Melt water and spills must leave a centrifuge's chilled bowl through one fitting in its floor, and pass into a hose. None may stand around the mouth, and a cloth must wipe straight across it.

Taking the floor's upper face as zero: the floor is 0.8 mm stainless sheet with a Ø14.1 hole. The fitting is put in from below. Foam is then moulded round it, down to a steel shelf that lies 18 to 20 mm below zero and has a Ø13 hole on the same axis. Later a silicone hose, 6.5 mm bore and 9.5 mm outside, is pushed on from beneath. Its upper end comes to rest 21.5 mm below zero, and it must hold without a clip.

The water runs by gravity alone. The fitting also meets detergent and 70% ethanol. Quantity: 2,000 a year.

PVC stands water, detergent and ethanol and takes adhesive well, and moulding forms funnel, flange and barb in one piece.

A Ø14 spigot, 0.8 mm high, fills the hole and ends flush with the floor, so there is no rim to hold water back. Below it a Ø20 flange, 1.5 mm thick, is bonded to the underside of the sheet.

The mouth narrows from Ø11 to Ø4.8 within 7 mm. From there the bore tapers to Ø4 at the outlet, which lets the core draw out upward.

The stem is at most Ø8.4 below its funnel and passes the shelf's Ø13 hole freely. Under the shelf come a Ø6.8 neck and a Ø8 barb. The barb stretches the 6.5 mm hose, which then closes on the neck behind it and stays on. The barb's tip tapers to Ø6.4, so the hose starts easily. Neck and barb are undercut, so the mould splits along them.

The part in build123d (millimetres):

```python
"""Drain. The upper face of the bowl's floor, zero in the brief, lies at z = 130 here; the outlet points down."""

from build123d import *

BOWL_T = 0.8
BOWL_FLOOR = 130
DRAIN_D = 14


def outline(points):
    """A face through the points; a third number rounds that corner."""
    face = Face(Wire.make_polygon([p[:2] for p in points]))
    for p in points:
        if len(p) > 2:
            face = face.fillet_2d(p[2], [face.vertices().sort_by_distance(p[:2])[0]])
    return face if face.normal_at().Z > 0 else -face


def turned(profile, mode=Mode.ADD):
    return revolve(Plane.XZ * (profile if isinstance(profile, Face) else outline(profile)), Axis.Z, mode=mode)


DRAIN_OUT = [(DRAIN_D / 2, BOWL_FLOOR), (DRAIN_D / 2, BOWL_FLOOR - BOWL_T), (10, BOWL_FLOOR - BOWL_T), (10, 127.7), (6.5, 127.7), (4.2, 122), (4, 111),
             (3.4, 110), (3.4, 103.2), (4, 103), (3.2, 98)]
DRAIN_IN = [(2, 98), (2.4, 123), (5.5, BOWL_FLOOR)]

with BuildPart() as p:
    turned(DRAIN_OUT + DRAIN_IN)

result = p.part
```
